- Closes the body of a round robot vacuum cleaner under its deck, and forms its two rear side walls. 50,000 a year, indoors.
- Datum: robot's axis, floor z = 0, nose toward −x; mm.
- Below: chassis wall, radius 163, top at z 72; ten screw towers, tops at z 64, at (−126, ±84), (2, ±152), (34, ±87), (57, ±143), (135, ±70).
- Above: deck of radius 164, underside z 79.5; six screw bosses under its front part end at z 70.5, at (−116, ±44), (−46, ±56), (−46, ±90).
- Lidar: base 82 across at (−73, 0), underside z 70.5, its works hanging through a 78 circle and its motor, 24.4 across, at (−26, 0); four screws at (−50.5, ±39), (−104.8, ±31.8). Two key boards at (−73, ±62), underside z 72, with screws at x −73, y ±51.5 and ±72.5.
- Lid: 4.6 hinge pins at x −37, z 77, y ±75, on two necks 22 wide that swing down through this part; foam pads glued to it brake them. A 6 × 3 magnet at (146, 50) keeps the lid shut.
- Dust box: lifts out through x 23 to 78.5, y −78 to 72.3, from a chassis well whose walls end at z 56.5. Its latch, at the left end, hooks under this part at z 56.5, and a finger must reach it.
- Side walls: from x 20.5, behind the bumper, back to the water tank at 48 degrees off the tail; radius about 174, foot at z 22. The left one lets out the blower's air, which leaves a nozzle of 220 mm².
- The robot may be lifted by it: 33 N.

One piece has to carry lidar, keys and lid, and show outside as the side walls. I mould it in ABS, with nearly everything drawn vertically and one slide on each side for the grille.

- The main plate is 2.5 mm, from z 74 to 76.5. Under lidar, keys and hinges it sinks to z 70.5, which keeps them low.
- A collar runs down round the dust opening to z 56.5 and meets the chassis well, so spilt dust stays away from the electronics.
- A finger well, 15 mm deep, gives access to the latch.
- Ten bosses reach down to the towers; lifting puts about 3.3 N on each.
- Each grille has 87 holes in seven staggered rows, from 3.4 mm in the middle to 2 mm at the edge. Their pins are narrower than they are high, so the air has about 409 mm², 1.9 times the blower nozzle's 220. All are cored along one direction, so a single slide draws them.

CAD program (build123d, mm):

```python
"""Upper shell."""

import math
from build123d import *

WALL, THIN = 2.5, 2.0
DRAFT, DEEP_DRAFT = 1.0, 0.6
SHUT_OFF = 3  # draft of the edges along which one half of a mould shuts on the other
COVE, THIN_COVE = WALL / 2, THIN / 2  # radii of the inside corners between walls
BIG, SMALL = 2.9, 2.2  # thread-forming screws
PILOT = {BIG: 2.3, SMALL: 1.7}
CLEAR = {BIG: 3.3, SMALL: 2.6}
BOSS = {BIG: 6.4, SMALL: 5.2}
HEIGHT, RADIUS = 97, 175
DECK_R = 164
FOOT_R, SHOULDER_R, SHOULDER_Z, CURL = 174.5, 173.8, 62, 32
RIM_R, RIM_Z, TAIL_RIM = 169.6, 79.4, (168.6, 76.5)  # the bumper stands higher than side walls and tank
TURRET_X = -73
BUTTON_Y = 62
SIDE_X = 20.5
SIDE_Z0 = 22
TAIL_ANGLE = 48
SIDE_FOOT_R = DECK_R + 2.8  # the inner edges of a side wall's two ends lean out to it
GRILLE_ANGLE, GRILLE_Z, GRILLE_PITCH, GRILLE_RISE, GRILLE_COLUMNS = 66.2, 45.5, 2.9, 5, 25
GRILLE_HOLES = (3.4, 2.9, 2.4, 2.0)  # from the middle row outward
TUB_Z = 72
SHELL_Z0, SHELL_Z1, SUNK_Z = 74, 76.5, 70.5
BAY_Z = 56.5  # top of the chassis well's walls, where the collar ends
WELL_X0, WELL_X1, WELL_Y0, WELL_Y1 = 23, 78.5, -78, 72.3
TOWER_Z = 64


def polar(r, angle, about=(0, 0)):
    return about[0] + r * math.cos(math.radians(angle)), about[1] + r * math.sin(math.radians(angle))


def both(*points):
    """Each point on the right side, then its twin on the left."""
    return [(x, side * y) for x, y in points for side in (1, -1)]


TOWERS = both((-126, 84), (2, 152), (34, 87), (57, 143), (135, 70))
TOP_SCREWS = both((-116, 44), (-46, 56), (-46, 90))
LID_MAGNET_AT = (146, 50)
SPRUE_PAD_AT = (0, 0)
FINGER_WELL, FINGER_WELL_Z = (55, 76, -95, WELL_Y0 + 1), 61.5
HINGE_X = -37
HINGE_Z = 77
HINGE_Y = 75
HINGE_D = 4.6
NECK_W = 22
SADDLES = [side * (HINGE_Y + way * (NECK_W / 2 + 2.5)) for side in (1, -1) for way in (1, -1)]
LIDAR_MOTOR_AT = (47, 0)
LIDAR_EARS = both(polar(45, 60), polar(45, 135))
KEY_Z = 72
KEY_SCREWS = both((0, 10.5))
CUT = Mode.SUBTRACT
UP = [0, 0, 1]
DOWN = [0, 0, -1]
ALONG_Y = Plane.XZ  # sketches in x and z, extruded along -y


def outline(points, r=0):
    """A closed sketch with corners of radius r. A third number is the radius of the arc that ends at that point (+ turns right)."""
    with BuildSketch() as sketch:
        with BuildLine():
            for a, b in zip([points[-1], *points], points):
                RadiusArc(a[:2], b[:2], b[2]) if len(b) > 2 else Line(a[:2], b)
        make_face()
        if r:
            fillet(sketch.vertices(), r)
    return sketch.face()


def rect(x0, x1, y0, y1, r=0):
    (x0, x1), (y0, y1) = sorted((x0, x1)), sorted((y0, y1))
    return outline([(x0, y0), (x1, y0), (x1, y1), (x0, y1)], r)


def disc(d, at=(0, 0)):
    return Face(Wire.make_circle(d / 2, Plane((at[0], at[1], 0))))


def discs(d, points):
    return [disc(d, at) for at in points]


def tangents(circles):
    """For circles (x, y, r) listed anticlockwise: the two ends of each straight that runs round them."""
    ends = []
    for a, b in zip(circles, [*circles[1:], circles[0]]):
        out = math.degrees(math.atan2(b[1] - a[1], b[0] - a[0]) - math.acos((a[2] - b[2]) / math.dist(a[:2], b[:2])))
        ends.append((polar(a[2], out, a), polar(b[2], out, b), out))
    return ends


def wrap(circles, grow=0):
    """The sketch that a belt round these circles would enclose."""
    circles = [(x, y, r + grow) for x, y, r in circles]
    ends, edges = tangents(circles), []
    for circle, (_, arrive, before), (leave, on, after) in zip(circles, [ends[-1], *ends], ends):
        edges += [Edge.make_three_point_arc(arrive, polar(circle[2], before + (after - before) % 360 / 2, circle), leave), Edge.make_line(leave, on)]
    return Face(Wire(edges))


def slot(a, b, width):
    return wrap([(*a, width / 2), (*b, width / 2)])


def prism(sketch, z0, z1, draft=0, on=Plane.XY):
    """The sketch at z0, extruded to z1 and narrowing on its way by the draft."""
    way = (0, 0, math.copysign(1, z1 - z0))
    solid = extrude(Pos(0, 0, z0) * sketch, abs(z1 - z0), way, mode=Mode.PRIVATE).solid()
    if draft:
        solid = solid.draft([f for f in solid.faces() if abs(f.normal_at().Z) < 1e-6], Plane((0, 0, z0), z_dir=way), draft)
    return solid.moved(on.location)


def pad(sketches, z0, z1, draft=0, on=Plane.XY, mode=Mode.ADD):
    add([prism(s, z0, z1, draft, on) for s in (sketches if isinstance(sketches, list) else [sketches])], mode=mode)


def pocket(sketches, z0, z1, draft=0, on=Plane.XY):
    pad(sketches, z0, z1, draft, on, CUT)


def rounded(solid, r, way=UP):
    """The solid with the edges round one end rounded; way points to that end."""
    return solid.fillet(r, solid.faces().sort_by(Axis((0, 0, 0), way))[-1].edges())


def flared(solid, r, way=DOWN):
    """The solid with a cove round the end that stands on a wall or floor; way points to that end."""
    foot = solid.faces().sort_by(Axis((0, 0, 0), way))[-1]
    floor = Solid.make_cylinder(3 * RADIUS, 1, Plane(foot.center(), z_dir=way))
    both_ = solid.fuse(floor).solid()
    return both_.fillet(r, [edge for edge in both_.edges() if foot.distance_to(edge @ 0.5) < 1e-4]) - floor


def revolved(points, at=(0, 0), start=0, arc=360):
    """The profile (r, z), revolved about an upright axis."""
    solid = revolve(Plane.XZ * outline(points), Axis.Z, arc, mode=Mode.PRIVATE).solid()
    return solid.moved(Location((at[0], at[1], 0), (0, 0, start)))


def turn(points, at=(0, 0), mode=Mode.ADD):
    add(revolved(points, at), mode=mode)


def pilots(points, z0, z1, screw, on=Plane.XY):
    """Cored holes for thread-forming screws, open at z0."""
    pocket(discs(PILOT[screw] + 0.1, points), z0, z1, DEEP_DRAFT, on)


def bosses(points, z0, z1, screw, depth=8):
    """Screw bosses that rise from z0, with their pilot holes."""
    pad(discs(BOSS[screw] + abs(z1 - z0) / 48, points), z0, z1, DEEP_DRAFT)
    pilots(points, z1, z1 - math.copysign(depth, z1 - z0), screw)


def skin(z0, inset=0, rim=(RIM_R, RIM_Z)):
    """The robot's side from z0 up to its rim, as the outside or, with inset, a face within the wall."""
    foot = SHOULDER_R + (FOOT_R - SHOULDER_R) * (SHOULDER_Z - z0) / (SHOULDER_Z - SIDE_Z0)
    return [(foot - inset, z0), (SHOULDER_R - inset, SHOULDER_Z), (rim[0] - inset, rim[1], -CURL)]


SUNK_OUTLINE = [(-124, -56), (-97, -95), (-27, -95), (-27, -32), (-10.5, -16), (-10.5, 16), (-27, 32), (-27, 95), (-97, 95), (-124, 56)]


def side_wall_plan(side, inset=0):
    """The plan of a side wall, from the bumper's gap to the tank."""
    rear = [polar(inset, TAIL_ANGLE + 90, polar(r, TAIL_ANGLE + 0.1)) for r in (140, 200)]
    return outline([(x, side * y) for x, y in [(SIDE_X + inset, 140), *rear, (SIDE_X + inset, 200)]])


def grille_holes(side):
    """Seven staggered rows of holes, largest in the middle. All are cored along y by oval pins, so that they are as wide as high where they meet the wall."""
    last, holes = GRILLE_COLUMNS // 2, []
    for row, column in [(row, column) for row in range(-3, 4) for column in range(-last, last + 1) if (row + column) % 2 == 0]:
        r = GRILLE_HOLES[max(abs(row), abs(column) - last + 3)] / 2
        x, y = polar(FOOT_R, GRILLE_ANGLE + math.degrees(column * GRILLE_PITCH / FOOT_R))
        z, half = GRILLE_Z + row * GRILLE_RISE, r * y / FOOT_R
        hole = slot((x, z - r + half), (x, z + r - half), 2 * half)
        holes.append(prism(hole, -side * (y - 6), -side * (y + 2), on=ALONG_Y))
    return holes


def neck_slots():
    return [prism(rect(HINGE_X - 3.5, HINGE_X + 18.8, y - NECK_W / 2 - 0.3, y + NECK_W / 2 + 0.3), SUNK_Z - 3, RIM_Z, -SHUT_OFF) for y in (HINGE_Y, -HINGE_Y)]


lidar = [(TURRET_X + x, y) for x, y in LIDAR_EARS]
keys = [(TURRET_X + x, side * BUTTON_Y + y) for side in (1, -1) for x, y in KEY_SCREWS]
with BuildPart() as shell:
    turn([(0, SHELL_Z1), (DECK_R, SHELL_Z1), (DECK_R + 0.1, TUB_Z), (DECK_R - 2.6, TUB_Z), (DECK_R - 2.65, SHELL_Z0 - COVE), (DECK_R - 2.65 - COVE, SHELL_Z0, -COVE), (0, SHELL_Z0)])
    # Side walls with a flat rim round the lid
    wall = revolved([(SIDE_FOOT_R, SIDE_Z0), *skin(SIDE_Z0, 0, TAIL_RIM), (DECK_R - 1, SHELL_Z1), (DECK_R - 1, TUB_Z), (DECK_R + 0.1, TUB_Z)], start=180)
    room = revolved([(DECK_R - 2, SIDE_Z0), *skin(SIDE_Z0, WALL)[:2], (TAIL_RIM[0] - 1.4, SHELL_Z0, -CURL), (DECK_R + 0.2, SHELL_Z0), (DECK_R + 0.1, TUB_Z), (DECK_R - 2, TUB_Z)], start=180)
    for side in (1, -1):
        add((wall & prism(side_wall_plan(side), SIDE_Z0, HEIGHT, DEEP_DRAFT)) - (room & prism(side_wall_plan(side, THIN), SIDE_Z0, HEIGHT, DEEP_DRAFT)))
    # Sunk floor for lidar, keys and hinges
    sunk = outline(SUNK_OUTLINE, 8)
    add(flared(prism(Face(sunk.outer_wire().offset_2d(THIN)), SHELL_Z0, SUNK_Z - WALL, DRAFT), THIN_COVE, UP))
    add(rounded(prism(sunk, SHELL_Z1, SUNK_Z, DRAFT), THIN_COVE, DOWN), mode=CUT)
    pad(discs(BOSS[SMALL], keys), SUNK_Z, KEY_Z, DRAFT)
    pad(discs(BOSS[SMALL], keys + lidar), SUNK_Z - WALL, SUNK_Z - 6.2, DRAFT)
    pilots(keys + lidar, KEY_Z, SUNK_Z - 5, SMALL)
    pad([rect(HINGE_X - 4.7, HINGE_X + 4.7, y - 1.5, y + 1.5) for y in SADDLES], SUNK_Z, HINGE_Z + 1, DRAFT)
    pocket(slot((HINGE_X, HINGE_Z), (HINGE_X, HINGE_Z + 5), HINGE_D + 0.3), -92, 92, on=ALONG_Y)
    pocket([disc(78.5, (TURRET_X, 0)), disc(26, (TURRET_X + LIDAR_MOTOR_AT[0], LIDAR_MOTOR_AT[1])), *discs(CLEAR[BIG], TOP_SCREWS), *discs(7, both((-107, BUTTON_Y)))], SUNK_Z, SUNK_Z - WALL)
    pad([rect(HINGE_X + 18.5, HINGE_X + 20.8, y - 10, y + 10) for y in (HINGE_Y, -HINGE_Y)], SHELL_Z0, SUNK_Z, DRAFT)  # seats of the lid's pads
    add(neck_slots(), mode=CUT)
    # A recess for the finger that lifts the lid
    pad(rect(DECK_R - 6, DECK_R - 2, -17, 17), SHELL_Z0, TUB_Z, DRAFT)
    pocket(rect(DECK_R - 4, RADIUS, -15, 15, 3), SHELL_Z1, SHELL_Z0, DRAFT)
    # Collar of the dust well, screw bosses and the lid's magnet
    add(flared(prism(rect(WELL_X0 - WALL, WELL_X1 + WALL, WELL_Y0 - WALL, WELL_Y1 + WALL, 4), SHELL_Z0, BAY_Z, DEEP_DRAFT), COVE, UP))
    x0, x1, y0, y1 = FINGER_WELL  # for the finger that presses the box's latch
    add(flared(prism(rect(x0 - THIN, x1 + THIN, y0 - THIN, y1, 4), SHELL_Z0, FINGER_WELL_Z - THIN, DRAFT), THIN_COVE, UP))
    add(rounded(prism(rect(x0, x1, y0, y1 + 4, 2), SHELL_Z1, FINGER_WELL_Z, DRAFT), THIN_COVE, DOWN), mode=CUT)
    pocket(rect(WELL_X0, WELL_X1, WELL_Y0, WELL_Y1, 1.5), BAY_Z, RIM_Z, -DEEP_DRAFT)
    pocket(rect(WELL_X0 - 1.3, WELL_X1 + 1.3, WELL_Y0 - 1.3, WELL_Y1 + 1.3, 2.8), SHELL_Z1, SHELL_Z1 - 2, 35)
    bosses(TOWERS, SHELL_Z0, TOWER_Z, BIG, 9.5)
    pad(disc(5.2, SPRUE_PAD_AT), SHELL_Z1, HINGE_Z + 1)
    pad(disc(9.4, LID_MAGNET_AT), SHELL_Z0, SHELL_Z0 - 2.2, DRAFT)
    pocket(disc(6.1, LID_MAGNET_AT), SHELL_Z1, SHELL_Z1 - 3)
    add(grille_holes(1) + grille_holes(-1), mode=CUT)

result = shell.part
```
